Coolant mist must stay out of a robot's base where a steel connector plate closes its rear opening. A seal is needed between plate and casting.

- Plate: 148 x 122 mm, with 16 mm corners, flat and stiff.
- Opening behind it: 122 x 96 mm, on the same centre.
- Six M4 screws pass through the joint: at 62 mm up and down with 52 to each side, and at mid-height, 55 to each side.
- The joint closes to a gap of 0.8 mm.
- The seal must not show beyond the plate's edge, and must survive the plate being taken off for service.
- Exposure: splashes and mist of oily coolant, no pressure.
- 2,000 a year.

Oily coolant calls for nitrile rubber. I cut it in one piece from 1 mm sheet on a steel-rule die. A loop made of strips would have joints that leak.

In the 0.8 mm gap the sheet is squeezed by a fifth, enough to follow a milled face. Rubber keeps its volume, so the rim spreads by a quarter of its width, from 7 to 8.8 mm: about 0.9 mm at each edge.

The rim starts 2 mm inside the plate's edge and is 7 mm wide, so once squeezed it still ends about 1.1 mm inside and stays hidden. Started 0.3 mm inside, it would be 8.7 mm wide, spread by 1.1 mm at each edge and show about 0.8 mm past the plate. Along the sides it ends 4 mm short of the opening and lies wholly on metal. The screws pass near the rim's inner edge. At mid-height a plain hole would leave a strip of 0.75 mm there, and at the corners it would break through. So the rim widens to an ear round each 4.5 mm hole, with 2.5 mm of rubber there. Outside the holes at mid-height, 1.75 mm of rubber remains. The ears also hold the gasket on the screws while the plate is put back.

The model, in CadQuery:

```python
"""Connector gasket, laid flat: x runs up the plate and y to its side, from the plate's centre; z = 0 lies on the casting."""

import cadquery as cq


def paired(*points):
    return tuple((x, way * y) for x, y in points for way in ((1, -1) if y else (1,)))


CLEAR = {2.5: 2.9, 3: 3.4, 4: 4.5, 5: 5.5, 6: 6.6, 8: 9, 10: 11}
GASKET = 1
PANEL_SHAPE, PANEL_SCREWS = (2 * 74, 2 * 61, 16), paired((-62, 52), (0, 55), (62, 52))  # length, width, corner radius


def outline(shape, inset, thick):
    """The panel's rounded rectangle, drawn in by inset."""
    length, width, r = shape
    return (
        cq.Workplane("XY")
        .rect(length - 2 * inset, width - 2 * inset)
        .extrude(thick)
        .edges("|Z")
        .fillet(r - inset)
    )


def gasket(shape, screws, hole, wide, thick):
    """A rim with an ear round each screw."""
    ears = cq.Workplane("XY").pushPoints(screws).circle(hole / 2 + 2.5).extrude(thick)
    holes = cq.Workplane("XY").pushPoints(screws).circle(hole / 2).extrude(thick)
    window = outline(shape, wide, thick).cut(ears)
    # the outer edge leaves room for the squeezed rubber to spread under the plate
    return outline(shape, 2, thick).cut(window).cut(holes)


screws = PANEL_SCREWS
hole = CLEAR[4]
wide = 9
thick = GASKET

result = gasket(PANEL_SHAPE, screws, hole, wide, thick)
```
